- Front half of a toy robot's torso, pelvis included; a back half meets it on a flat seam and is fastened from behind with five 2.3 × 8 mm tapping screws. 200,000 a year.
- Heights are from the floor, depths forward of the seam.
- Gearbox to hold against the back: front face 19.2 deep, heights 58.7 to 120, 34 wide above height 77 and 25 below.
- Shoulder stubs: 9 mm journals with 12.4 mm flanges inside, centred 34 to each side at height 125.5, axes rising outward by 24°.
- Each leg swings 8.6° each way about height 90 on a bar (20.5 to 24.1 from the middle, hung 4 deep) and a rod (17.5 to 18.7, hung 14 deep). Their pins end 26 and 20 from the middle, with 6 mm push-on nuts. No gap may admit a 5 mm rod.
- The head's floor, 2.6 thick with a hexagonal hole 23.2 across flats, rests at height 146 and may not turn.
- Trim: a round lens of 21.4 mm at height 109, a pelvis lens, two side panels.
- Loads: 110 N down on the head and 70 N outward at a shoulder, shared with the back half.

The shell must locate a gearbox, two shoulders and a head, yet leave its mould in one straight pull. So everything inside stands up from the wall toward the seam.

- **ABS, injection moulded,** 1.6 mm walls with draft from the seam. A solid belt would be 3.5 mm thick, and 4.75 mm beside the side panels, and would sink and cool slowly. So a groove from behind, at heights 78.1 to 80.4, leaves 1.6 mm in front; it is open at the seam, and leaves the mould in the same pull. The raised yokes at the shoulders, 2.4 mm thick, and the step under the belt, 2.3 mm, exceed 1.6 mm. They can stay, since ABS moulds well at that thickness, but the yokes then set the cooling time, at (2.4/1.6)² = 2.25 times that of the plain wall.
- **Cradle:** 0.9 mm ribs hold the gearbox back with 0.3 mm of play, 0.1 in front and 0.2 behind, and horns with lead-ins guide it in. The middle rib lies on the gearbox's top for about 14 mm and takes the head load: 110/(0.9 × 14.2) = 8.6 MPa even without the back half, which ABS bears. With 0.25° of draft, the ribs are 1.1 mm thick at the root; their slots in the mould are polished along the pull. Ribs of 1.2 mm with 0.6° would thicken to 1.7 mm, more than the wall, and leave sink marks in front.
- **Shoulders:** each socket's wall and a rib behind it form two half bearings. Under an outward pull the stub's flanges bear on both.
- **Legs:** slots of 2 and 4.3 mm, open at the seam, stop a 5 mm rod. A fin between them guides the bar.
- **Neck:** half of a hexagon, 23 across flats, with a flange above it that traps the head's floor.
- **Fastening:** five bosses with 1.8 mm pilots take screws from behind, so none shows in front.
- **Trim** sits in shallow recesses, with holes for its pegs.

CAD program (build123d, mm):

```python
"""Chest shell. X runs across, Y up from the floor and Z forward from the seam."""

import math
from functools import cache
from build123d import *

FRONT, BACK = 1, -1
WALL, RIB, DRAFT = 1.6, 1.2, 1
GAP = 0.15
PEG_D = 2.2
PILOT_D = 1.8
BOSS_D = 4.6
CHIN_Y = 146
CHIN_WALL = 2.6  # the floor that bears on the neck
CHEST_ROWS = ((44, 3, 3), (45.6, 10.5, 11), (49.5, 17.5, 18), (56, 23.8, 23.5), (64, 27.8, 26.3), (73, 29.2, 27),
              (83, 29.3, 27.3), (90, 30.3, 28.3), (96, 33.8, 29.8), (102, 38.5, 31.2), (109, 41.3, 32.2), (119, 41.5, 32),
              (129, 39, 30), (136, 35, 26.5), (140.5, 28, 20.5), (142.8, 14, 12))
BACK_DEPTHS = (3, 10.5, 17, 22.5, 26.2, 27.9, 28.2, 28.2, 28.3, 28.6, 29, 29, 28.8, 26.6, 20.5, 12)
BACK_ROWS = tuple((y, half, depth) for (y, half, _), depth in zip(CHEST_ROWS, BACK_DEPTHS))
CHEST_FULL, BACK_FULL = 2.3, 2.9
NECK_D = 35
NECK_FLATS, NECK_BORE, NECK_FLANGE_D = 23, 19.5, 29.5
BELT = ((76.5, 82, 1.9), (71.5, 78, 0.7))  # the belt and the step under it: from, to, height
FLANK = ((7.2, 80.5, 0), (48, 80.5, 0), (48, 108.5, 0), (35.5, 108.5, 0), (26, 97, 30), (7.8, 89.5, 5))
FLANK_SUNK = 1.25
FLANK_PEGS = ((13, 85.5), (22, 86))
YOKES = {FRONT: ((18, 146, 0), (20, 113, 12), (35, 109.2, 20), (48, 109.4, 0), (48, 146, 0)),
         BACK: ((26, 146, 0), (28, 109.4, 6), (48, 109.4, 0), (48, 146, 0))}
YOKE_HIGH = 0.8
CHEST_LENS_Y, CHEST_LENS_Z = 109, 31.8
CHEST_LENS_D = 21.4
CHEST_LENS_PEGS = (8.3, -8.3)
CHEST_RING_D, CHEST_RING_Z = 30, 34
PELVIS_LENS = ((-7.6, 58, 1.5), (7.6, 58, 1.5), (14.6, 70, 1.5), (12.6, 72.7, 1.5), (-12.6, 72.7, 1.5), (-14.6, 70, 1.5))
PELVIS_LENS_SUNK = 0.5
PELVIS_LENS_PEGS = ((7, 68), (-7, 68))
CROTCH_FIELD = ((-3, 48.5, 0.6), (3, 48.5, 0.6), (3.6, 53, 0.6), (-3.6, 53, 0.6))
LEG_SLOTS, LEG_SLOT_LOW, LEG_SLOT_TOP = ((17, 19), (20.25, 24.55)), 46, 73
LEG_SLOT_DEEP, FIN_TOP = {FRONT: 13.8, BACK: 6.2}, 63.5
CRADLE_PLAY, LEAD_IN = 0.7, 0.8  # round the pins and bars of the gearbox, and at the mouths of seats
CRADLE_RIB, CRADLE_DRAFT = 0.9, 0.25  # thin enough at the root to leave no sink marks in front
TORSO_SCREWS = ((12, 136.5, 11), (-12, 136.5, 11), (30, 102.5, 4), (-30, 102.5, 4), (0, 52, 4))  # x, y, joint
BAY_HALF, BAY_LOW, BAY_TOP, BAY_Z = 22.3, 76.5, 131, -9
LID_TOP = 133
LID = ((-5, 66, 3), (5, 66, 3), (5, 75.4, 1.5), (23, 75.4, 1.5), (23, LID_TOP, 2), (-23, LID_TOP, 2), (-23, 75.4, 1.5), (-5, 75.4, 1.5))
SHOULDER_X, SHOULDER_Y, SHOULDER_TILT = 34, 125.5, 24
STUB_D = 9
STUB_RIB = -6  # where the stub's inner bearing stands
BOX_FRONT = -19.2
BOX_LOW = 58.7
BOX_TOP = 120
BOX_STEP, BOX_HALF, BOX_SLIM = 77, 17, 12.5  # its half width above and below the step
LEG_Y = -4
HIP_Z = 90
ROD_PIN_LENGTH = 40
PUSH_NUT_D = 6
BAR_X, BAR_THICK = 22.3, 3.5  # middle and thickness of each layer


def polar(r, angle):
    return Vector(r * math.cos(math.radians(angle)), r * math.sin(math.radians(angle)))


ALONG_SHOULDER = Rot(0, 0, SHOULDER_TILT - 90)  # Y along the shoulder's axis
AT_SOCKETS = (Pos(SHOULDER_X, SHOULDER_Y) * ALONG_SHOULDER, Pos(-SHOULDER_X, SHOULDER_Y) * Rot(0, 180, 0) * ALONG_SHOULDER)
CUT = Mode.SUBTRACT


def pair(corners):
    """An outline and its mirror image."""
    return corners, tuple((-x, y, r) for x, y, r in corners[::-1])


def oblong(x0, x1, y0, y1, r=0):
    return (x0, y0, r), (x1, y0, r), (x1, y1, r), (x0, y1, r)


def outline(corners, grow=0, z=0):
    """The closed wire through corners that run anticlockwise, moved outward by grow."""
    points, arcs, edges = [Vector(x, y, z) for x, y, _ in corners], [], []
    for k, (*_, r) in enumerate(corners):
        come, go = (points[k] - points[k - 1]).normalized(), (points[(k + 1) % len(points)] - points[k]).normalized()
        turn = math.atan2(come.cross(go).Z, come.dot(go))
        outward = Vector(come.Y + go.Y, -come.X - go.X).normalized()
        corner = points[k] + outward * (grow / math.cos(turn / 2))
        r = r and max(r + grow * math.copysign(1, turn), 0.2)
        back = r * abs(math.tan(turn / 2))
        arcs.append((corner - come * back, corner - outward * math.copysign(r / math.cos(turn / 2) - r, turn), corner + go * back))
    for (start, middle, end), following in zip(arcs, arcs[1:] + arcs[:1]):
        edges += [Edge.make_three_point_arc(start, middle, end)] if start != end else []
        edges.append(Edge.make_line(end, following[0]))
    return Wire(edges)


def prism(corners, z0, z1, draft=DRAFT, grow=0):
    """An outline drawn from z0 to z1. It narrows on the way by the draft, or widens if that is negative."""
    if not draft:
        return Solid.extrude(Face(outline(corners, grow, z0)), (0, 0, z1 - z0))
    return Solid.make_loft([outline(corners, grow, z0), outline(corners, grow - abs(z1 - z0) * math.tan(math.radians(draft)), z1)], ruled=True)


def block(x0, x1, y0, y1, z0, z1):
    return prism(oblong(x0, x1, y0, y1), z0, z1, 0)


def rib(x0, x1, y0, y1, z0, z1, draft=0.6):
    """A rib with its free edge at z0, which thickens toward its root."""
    return prism(oblong(x0, x1, y0, y1), z0, z1, -draft)


def post(x, y, d, z0, z1, draft=0):
    """A round boss or hole of diameter d at z0, which widens toward z1 by the draft."""
    foot, length = Plane((x, y, z0), x_dir=(0.6, 0.8, 0), z_dir=(0, 0, z1 - z0)), abs(z1 - z0)
    if not draft:
        return Solid.make_cylinder(d / 2, length, foot)
    return Solid.make_cone(d / 2, d / 2 + length * math.tan(math.radians(draft)), length, foot)


def bore(x, y, d, z0, z1, lead=0.3, draft=0):
    """A hole from z0 to z1, with a lead-in at z0."""
    way, end = math.copysign(1, z1 - z0), d / 2 - abs(z1 - z0) * math.tan(math.radians(draft))
    return turned(((0, z0), (d / 2 + lead, z0), (d / 2, z0 + way * lead), (end, z1), (0, z1))).moved(Pos(x, y))


def turned(profile):
    """A body of revolution about Z, from points (radius, height)."""
    return Solid.revolve(Face(Wire.make_polygon([(r * 0.8, r * 0.6, h) for r, h in profile])), 360, Axis.Z)


def spun(profile, side=FRONT):
    """A body of revolution about Y, from points (radius, height); its ends close on the axis."""
    points = ((0, profile[0][1]), *profile, (0, profile[-1][1]))
    return Solid.revolve(Face(Wire.make_polygon([(0, h, -side * r) for r, h in points])), 360, Axis.Y)


def flange(d, y0, y1):
    """A disc about Y whose faces fall away toward its rim, for draft."""
    return spun(((2, y0 - d / 60), (d / 2, y0), (d / 2, y1), (2, y1 + d / 60)))


def keyed(across, sides, y0, y1):
    """A square or hexagon along Y with two corners in the parting."""
    corners = [polar(across / 2, 360 * k / sides) for k in range(sides)]
    return Solid.extrude(Face(Wire.make_polygon([(p.X, y0, p.Y) for p in corners])), (0, y1 - y0, 0))


def stations(rows, inset):
    """Evenly spaced sections (y, x0, x1, depth) on a smooth curve through the rows, moved square to the surface by inset."""
    rows = [row if len(row) == 4 else (row[0], -row[1], row[1], row[2]) for row in rows]
    steps = [math.hypot(b[0] - a[0], (b[2] - b[1] - a[2] + a[1]) / 2) for a, b in zip(rows, rows[1:])]
    rates = [[(v - u) / h for u, v in zip(a, b)] for a, b, h in zip(rows, rows[1:], steps)]
    slopes = [[(p * k + q * h) / (h + k) for p, q in zip(a, b)] for a, b, h, k in zip(rates, rates[1:], steps, steps[1:])]
    slopes = [[1.5 * p - q / 2 for p, q in zip(rates[0], slopes[0])], *slopes, [1.5 * p - q / 2 for p, q in zip(rates[-1], slopes[-1])]]
    count = len(rows) * 3 // 2
    for i in range(count + 1):
        t, k = sum(steps) * i / count, 0
        while k < len(steps) - 1 and t > steps[k]:
            t, k = t - steps[k], k + 1
        h, t = steps[k], t / steps[k]
        cubics = [(a, p * h, 3 * (b - a) - (2 * p + q) * h, 2 * (a - b) + (p + q) * h)
                  for a, b, p, q in zip(rows[k], rows[k + 1], slopes[k], slopes[k + 1])]
        y, x0, x1, depth = (a + t * (b + t * (c + t * d)) for a, b, c, d in cubics)
        dy, dx0, dx1, dz = (b + t * (2 * c + 3 * t * d) for _, b, c, d in cubics)
        swell = (dx1 - dx0) / 4 + dz / 2
        shift = inset * swell / math.hypot(dy, swell)
        left, right, deep = ((shift * rate - inset * math.hypot(dy, rate)) / dy for rate in (-dx0, dx1, dz))
        yield y + shift, x0 - left, x1 + right, depth + deep


@cache
def skin(rows, full, inset, side, lean=0.04):
    """Half of a smooth body along Y, inset from its outer surface. full: 2 is an ellipse, 3 nearly square.
    Its walls lean in from the parting for draft, and it reaches a little past the parting."""
    past, wires = 0.6 + inset / 8, []
    turns = [k * math.pi / 12 for k in range(13)]
    unit = [Vector(math.cos(t), math.sin(t)) / (abs(math.cos(t)) ** full + abs(math.sin(t)) ** full) ** (1 / full) for t in turns]
    for y, x0, x1, depth in stations(rows, inset):
        half, high = (x1 - x0) / 2, side * (depth + past)
        points = [Vector(x0 + half * (1 + p.X * (1 - lean * p.Y)), y, high * p.Y - side * past) for p in unit]
        ends = [Vector(-lean * half, 0, way * high) for way in (1, -1)]
        wires.append(Wire([Edge.make_spline(points, ends, parameters=turns, scale=False), Edge.make_line(points[-1], points[0])]))
    curved, flat, *caps = Solid.make_loft(wires).faces()
    return Solid(Shell([curved, Face(flat.outer_wire()), *caps])).fix()


def torso_skin(inset, side):
    return skin(CHEST_ROWS, CHEST_FULL, inset, side) if side == FRONT else skin(BACK_ROWS, BACK_FULL, inset, side)


def ridge(corners, side, grow=0):
    """An outline carried through a half shell, with the draft of something that stands out."""
    return prism(corners, -side * 2, side * 38, DRAFT, grow + 0.3)


def hollow(corners, side, grow=0):
    """An outline carried through a half shell, with the draft of a recess."""
    return prism(corners, -side * 2, side * 38, -DRAFT, grow - 0.3)


def boss(x, y, joint, side, d=BOSS_D):
    """A screw boss from where the shells meet to the wall on that side."""
    return post(x, y, d, joint, side * 36, 0.6)


def pilot(x, y, joint, side, d=PILOT_D, deep=20):
    """The hole that a screw forms its thread in; it has its size halfway down the thread."""
    return bore(x, y, d + 0.06, joint, joint + side * deep, draft=0.6)


def half_shell(form, room, side, ribs, holes=()):
    """A form hollowed to its room and cut off at the parting. Ribs and bosses stand in the room; any part past the parting would be kept, but here there is none."""
    beyond = block(-99, 99, -99, 250, 0, -side * 40)
    with BuildPart() as fittings:
        add(ribs)
        if holes:
            add(holes, mode=CUT)
    with BuildPart() as shell:
        add(form)
        add(beyond, mode=CUT)
        add(room - fittings.part, mode=CUT)
        if reaching := fittings.part & beyond:
            add(reaching)
    return shell.part


def sockets(inset):
    """What lies beyond the two slanted faces that the arms turn on."""
    corners = ((0, 0), (-0.45, 40), (30, 40), (30, -40), (-0.45, -40))
    roof = Solid.extrude(Face(Wire.make_polygon([(-30, y - inset, z) for y, z in corners])), (60, 0, 0))
    return [roof.moved(at) for at in AT_SOCKETS]


@cache
def torso_form(side):
    """The torso's outside, with yokes, belt and neck."""
    top = CHIN_Y + CHIN_WALL + 0.3
    with BuildPart() as form:
        add(torso_skin(0, side))
        if side == FRONT:
            add(Compound([hollow(flank, side) for flank in pair(FLANK)]) - torso_skin(FLANK_SUNK, side), mode=CUT)
        add(torso_skin(-YOKE_HIGH, side) & Compound([ridge(yoke, side) for yoke in pair(YOKES[side])]))
        for y0, y1, high in BELT:
            add(torso_skin(-high, side) & ridge(oblong(-40, 40, y0, y1), side))
        add(spun(((NECK_D / 2, 139), (NECK_D / 2, CHIN_Y - 0.35), (10, CHIN_Y + 0.05)), side))
        add([keyed(NECK_FLATS / math.cos(math.pi / 6), 6, CHIN_Y - 1, top + 0.5), flange(NECK_FLANGE_D, top + 0.15, top + 1.3)])
        add(sockets(0), mode=CUT)
    return form.part


def bay(inset):
    return prism(oblong(-BAY_HALF, BAY_HALF, BAY_LOW, BAY_TOP, 0.8), BAY_Z + inset, -38, -0.6, inset)


@cache
def torso_room(inset, side):
    neck, bore_r = NECK_D / 2 - inset, NECK_BORE / 2 + (WALL - inset) / 2
    with BuildPart() as room:
        add(torso_skin(inset, side))
        if side == FRONT:
            add(Compound([hollow(flank, side, inset) for flank in pair(FLANK)]) - torso_skin(inset + FLANK_SUNK, side), mode=CUT)
            add(post(0, CHEST_LENS_Y, CHEST_LENS_D + 3, CHEST_LENS_Z + 0.3 - inset * 0.9 - 0.1, 24, 25))
            y0, y1, high = BELT[0]  # a groove behind the belt keeps its wall as thin as the rest
            add(torso_skin(inset - high, side) & ridge(oblong(-40, 40, y0 + inset, y1 - inset), side))
        else:
            add((hollow(LID, side, inset) & hollow(oblong(-BAY_HALF, BAY_HALF, 60, 140), side, inset - 0.3)) - torso_skin(inset + WALL, side),
                mode=CUT)
            add(bay(inset), mode=CUT)
        add(spun(((neck - 4, 135.5), (neck, 138), (neck, CHIN_Y - 0.3 - inset), (bore_r, CHIN_Y + 0.1 - inset), (bore_r, CHIN_Y + 6)), side))
        add(sockets(inset), mode=CUT)
    return room.part


def shoulder_ribs(side):
    """A box behind each socket: with the socket's wall, its far side is the bearing of a shoulder stub."""
    walls = ((-8, 8, STUB_RIB - RIB, STUB_RIB), (-8, RIB - 8, STUB_RIB - 0.5, -1), (8 - RIB, 8, STUB_RIB - 0.5, -1))
    return [rib(*wall, 0, side * 36 * s).moved(at) for s, at in zip((1, -1), AT_SOCKETS) for wall in walls]


def torso_openings(side):
    """Holes in the seam for the shoulder stubs, with a lead-in, and for the legs."""
    seat, mouth = STUB_D / 2 + GAP, STUB_D / 2 + GAP + LEAD_IN
    flare = ((mouth, 0), (mouth - 2, 2), (2 - mouth, 2), (-mouth, 0), (2 - mouth, -2), (mouth - 2, -2))
    stub = spun(((seat, STUB_RIB - 2), (seat, 2)), side)
    stub += Solid.extrude(Face(Wire.make_polygon([(x, STUB_RIB - 1.8, z) for x, z in flare])), (0, 3.6 - STUB_RIB, 0))
    stubs = [stub.moved(Pos(s * SHOULDER_X, SHOULDER_Y) * Rot(0, 0, s * (SHOULDER_TILT - 90))) for s in (1, -1)]
    slots = [slot for x0, x1 in LEG_SLOTS for slot in pair(oblong(x0, x1, LEG_SLOT_LOW, LEG_SLOT_TOP))]
    return stubs + [prism(slot, -side, side * LEG_SLOT_DEEP[side], 0.6) for slot in slots]


def fins(side):
    """One stands between the two slots of each leg, and guides the leg bar."""
    (_, x0), (x1, _) = LEG_SLOTS
    return [prism(fin, 0, side * 36, -0.6) for fin in pair(oblong(x0 + 0.03, x1 - 0.03, LEG_SLOT_LOW, FIN_TOP))]


def cradle():
    """Ribs that hold the gearbox against the back half. Two pairs of horns lead it in; the rib at the hips backs the leg bars."""
    seat = 0.1 - BOX_FRONT
    horns = ((115, BOX_HALF, 15), (BOX_STEP - 3.5, BOX_SLIM, 13))  # height, the gearbox's half width there, depth of the tips
    layers = ((ROD_PIN_LENGTH / 2, 18), (BAR_X + BAR_THICK / 2, 11), (40, PUSH_NUT_D / 2 - LEG_Y + CRADLE_PLAY))
    with BuildPart() as hip_rib:
        add(rib(-40, 40, HIP_Z - CRADLE_RIB / 2, HIP_Z + CRADLE_RIB / 2, 1, 36, CRADLE_DRAFT))
        for half, depth in ((BOX_HALF, seat), *layers):
            add(prism(oblong(-half, half, HIP_Z - 3, HIP_Z + 3), depth, -1, -0.6, CRADLE_PLAY), mode=CUT)
    with BuildPart() as ribs:
        add([rib(-CRADLE_RIB / 2, CRADLE_RIB / 2, 45, 139, 5.2, 36, CRADLE_DRAFT),
             rib(-CRADLE_RIB / 2, CRADLE_RIB / 2, 56.3, BOX_TOP + 5, 2, 5.3, CRADLE_DRAFT)])
        add(prism(oblong(-3, 3, BOX_LOW, BOX_TOP), seat, -1, -0.6, 0.1), mode=CUT)
        for y, half, tip in horns:
            span = oblong(-half, half, y - 2, y + 3)
            add(rib(-half - 2.6, half + 2.6, y, y + CRADLE_RIB, tip, 36, CRADLE_DRAFT)
                - prism(span, seat, -1, -0.6, 0.1) - prism(span, tip + LEAD_IN + 0.1, tip - 1, -45))
        add(hip_rib.part)
    return ribs.part


pegs = (*PELVIS_LENS_PEGS, *((s * x, y) for x, y in FLANK_PEGS for s in (1, -1)), *((x, CHEST_LENS_Y) for x in CHEST_LENS_PEGS))
with BuildPart() as form:
    add(torso_form(FRONT))
    with BuildSketch(Plane.XZ.offset(-CHEST_LENS_Y)):
        with BuildLine():
            seat = Polyline((CHEST_LENS_D / 2 + 1.2, CHEST_RING_Z), (0, CHEST_RING_Z), (0, 27), (CHEST_RING_D / 2 + 0.6, 27))
            RadiusArc(seat @ 0, seat @ 1, 11)
        make_face()
    revolve(axis=Axis((0, CHEST_LENS_Y, 0), (0, 0, 1)))
    add(post(0, CHEST_LENS_Y, CHEST_LENS_D + 0.2, CHEST_LENS_Z, 36, DRAFT), mode=CUT)
    add(Compound([hollow(PELVIS_LENS, FRONT), hollow(CROTCH_FIELD, FRONT)]) - torso_skin(PELVIS_LENS_SUNK, FRONT), mode=CUT)
ribs = [cradle(), *fins(FRONT), *shoulder_ribs(FRONT), *(boss(*at, FRONT) for at in TORSO_SCREWS)]
with BuildPart() as chest:
    add(half_shell(form.part, torso_room(WALL, FRONT), FRONT, ribs, [pilot(*at, FRONT) for at in TORSO_SCREWS]))
    add([*torso_openings(FRONT), *(post(x, y, PEG_D + 0.2, 12, 36) for x, y in pegs)], mode=CUT)

result = chest.part
```
